A servo motor turns a robot's first axis through one spur pair and then a 32.54:1 reducer; I need the pinion. Distances run from the motor's mounting face along its shaft.

The shaft is 22 mm, with a 26 mm shoulder at 12 and its end at 40. It has a 6 x 6 x 20 key and an M6 thread in the end. A 32 mm washer with a 1.5 mm pilot, which enters the pinion's bore, goes under the end screw. The wheel has 104 teeth, module 1.5, 20°, and lies from 25 to 40, with its axis 99 mm away. The pinion is on the motor when this is fitted, and goes in through a 56 mm hole. Motor torque is 9.55 N·m, three times that at peak, at up to 2,920 rpm, reversing, in grease. Play in the mesh shows at the tool. Quantity: 400 a year.

The centre distance fixes the count: 2 × 99 / 1.5 − 104 = 28 teeth, 45 mm over the tips, which passes the 56 mm hole.

The teeth run from 23 to 42, 2 mm past the wheel on each side, so axial tolerances never shorten the contact. A 36 mm hub fills the space back to the shaft's shoulder. The pinion ends 2 mm beyond the shaft, so the washer clamps it and not the shaft's end.

At peak the tooth force is 2 × 28.7 / 0.042 = 1,370 N. Over 15 mm of contact the root stress is 1,370 / (15 × 1.5 × 0.35) = 174 MPa, which suits case-hardened 16MnCr5. From the keyway's corners 5.1 mm remains to the tooth root.

It is turned, keyed, hobbed and hardened. The bore and then the flanks are ground afterwards, since hardening distorts them and the mesh must run with little play.

The part in FreeCAD (millimetres):

```python
"""J1 pinion."""

import math
import FreeCAD as App
import Part
from FreeCAD import Vector

LEAD = 0.5  # lead-in chamfer
KEY = (6, 6, 3.5)  # DIN 6885 key: width, height, depth in the shaft
MODULE, BACKLASH = 1.5, 0.08
J1_TEETH = 28
PRESSURE = math.radians(20)

shaft, shoulder = 22, 12
hub = 36
span = (23, 42)  # of the teeth


def polar(r, angle):
    return r * math.cos(math.radians(angle)), r * math.sin(math.radians(angle))


def turned(outline):
    """The solid that an outline of (radius, z) points sweeps about z."""
    points = [Vector(r, 0, z) for r, z in outline]
    face = Part.Face(Part.makePolygon(points + points[:1]))
    return face.revolve(Vector(0, 0, 0), Vector(0, 0, 1), 360)


def tip(teeth):
    return MODULE * (teeth + 2)


def keyway(bore):
    """The cutter of a DIN 6885 keyway."""
    width, high, depth = KEY
    keyway_top = bore / 2 - depth + high + 0.2
    return Part.makeBox(keyway_top, width, 400, Vector(0, -width / 2, -200))


def half_tooth(teeth, module, r):
    """Half the angle that an involute tooth takes up at radius r, in degrees."""
    pitch = module * teeth / 2
    roll = math.acos(min(pitch * math.cos(PRESSURE) / r, 1))
    return math.degrees((math.pi * module / 2 - BACKLASH) / 2 / pitch + math.tan(PRESSURE) - PRESSURE - math.tan(roll) + roll)


def spline(points):
    curve = Part.BSplineCurve()
    curve.interpolate([Vector(x, y, 0) for x, y in points])
    return curve.toShape()


def tooth_gap(teeth):
    """The space between two teeth, about +x, with the hob's radius at its root."""
    pitch, root = MODULE * teeth / 2, MODULE * (teeth / 2 - 1.25)
    radii = [pitch + MODULE * k for k in (-0.9, -0.5, 0, 0.5, 1.1)]
    up = [polar(r, 180 / teeth - half_tooth(teeth, MODULE, r)) for r in radii]
    down = [(x, -y) for x, y in up]
    y = up[0][1] * 0.62
    bottom = [down[0], (root + 0.12, -y), (root, 0), (root + 0.12, y), up[0]]
    top = Vector(radii[-1] + 1, 0, 0)
    return Part.Face(Part.Wire([
        spline(bottom),
        spline(up),
        Part.makeLine(Vector(*up[-1], 0), top),
        Part.makeLine(top, Vector(*down[-1], 0)),
        spline(down),
    ]))


r_hub, r_tip, r_bore = hub / 2, tip(J1_TEETH) / 2, shaft / 2
blank = turned([
    (r_hub - LEAD, shoulder),
    (r_hub, shoulder + LEAD),
    (r_hub, span[0]),
    (r_tip - LEAD, span[0]),
    (r_tip, span[0] + LEAD),
    (r_tip, span[1] - LEAD),
    (r_tip - LEAD, span[1]),
    (r_bore + LEAD, span[1]),
    (r_bore, span[1] - LEAD),
    (r_bore, shoulder + LEAD),
    (r_bore + LEAD, shoulder),
])

gap = tooth_gap(J1_TEETH).extrude(Vector(0, 0, span[1] - span[0]))
gap.translate(Vector(0, 0, span[0]))
gaps = [gap.rotated(Vector(0, 0, 0), Vector(0, 0, 1), (k + 0.5) * 360 / J1_TEETH) for k in range(J1_TEETH)]

result = blank.cut(gaps).cut(keyway(shaft)).removeSplitter()
Part.show(result)
```
